- Encloses the spring brake on the end of a robot's wheel axle, 100 mm above the floor.
- Datum: the flange face on which the brake stands, z outward along the axle.
- The brake is 76 across and 40 long; its screw heads reach z 44. It gives off 20 W while released.
- The flange is 104 across. Four M6 fixing points lie on a 90 circle at 45°, with their threads in the fork 8 mm behind the flange face.
- A 4 mm lead leaves the brake upward, next to the flange.
- With the wheels straight, one of the robot's two brakes faces outward; the bumper's edge is then at z 83.
- Knocks from rubble and kerbs, wet putty, hosing.
- 200 a year.

This cover stands low beside the wheel, where it will be hit, so it is a solid cup rather than a sheet cap. It is turned from 6061 bar. At 200 a year a casting pattern would save little, and aluminium carries the brake's heat outward.

The outside follows the flange at 104. The 80 bore leaves 2 mm round the brake, and its depth of 56 clears the screw heads by 12. The 12 mm wall between them holds four 6.6 mm through holes on the 90 circle, with 1.7 mm left toward the bore. Long M6 screws pass through cover and flange into the fork, so one set of screws clamps both.

The end is 6 mm thick with a low raised centre, and stops at z 64. A notch 6 wide and 7 deep in the mouth lets the lead out without pinching it.

The notch faces up and alone would leave about 29 mm² open round the 4 mm lead. A mouth laid bare on the flange would let water creep in too, and a wet brake may fail to hold the robot. So the cover is bedded in neutral-cure silicone at assembly: the notch is filled round the lead through the full 12 mm of wall, and a thin film goes all over the mouth's face, round the screw holes too. The drawing calls for both, and for a day's cure before any hosing. To reach the brake later, the cover is cut free with a blade and bedded afresh.

Water can also get behind the flange, from its edge or along the M6 screws, and reach the brake through the flange's shaft bore. The cover cannot shut that way, so the flange's designer is asked for a film of the same silicone all over the face that lies on the fork.

The part in CadQuery (millimetres):

```python
"""Brake cover."""

import cadquery as cq

CLEAR = {3: 3.4, 4: 4.5, 5: 5.5, 6: 6.6, 8: 9, 10: 11, 12: 13.5}  # ISO 273, medium
BRAKE_COVER = (104, 80, 62)
BRAKE_NOTCH = (6, 7)  # for the lead, in the mouth of the brake's cover: width, depth
SERVO_HOLES = (90, 4, 45)  # pitch circle diameter, count, start angle


def make_brake_cover():
    """Bedded on its flange in silicone, which also fills the notch round the lead."""
    d, bore, long = BRAKE_COVER
    pcd, count, start = SERVO_HOLES
    width, depth = BRAKE_NOTCH

    cover = (
        cq.Workplane("XZ")
        .polyline([
            (bore / 2, 0), (d / 2, 0), (d / 2, long - 1), (d / 2 - 1, long), (20, long), (18, long + 2), (0, long + 2),
            (0, long - 6), (bore / 2, long - 6),
        ])
        .close()
        .revolve(360, (0, 0), (0, 1))
    )
    holes = cq.Workplane("XY").polarArray(pcd / 2, start, 360, count).circle(CLEAR[6] / 2).extrude(long)
    notch = cq.Workplane("XY").box(width, d, depth, centered=(True, False, False))
    return cover.cut(holes).cut(notch)


result = make_brake_cover()
```
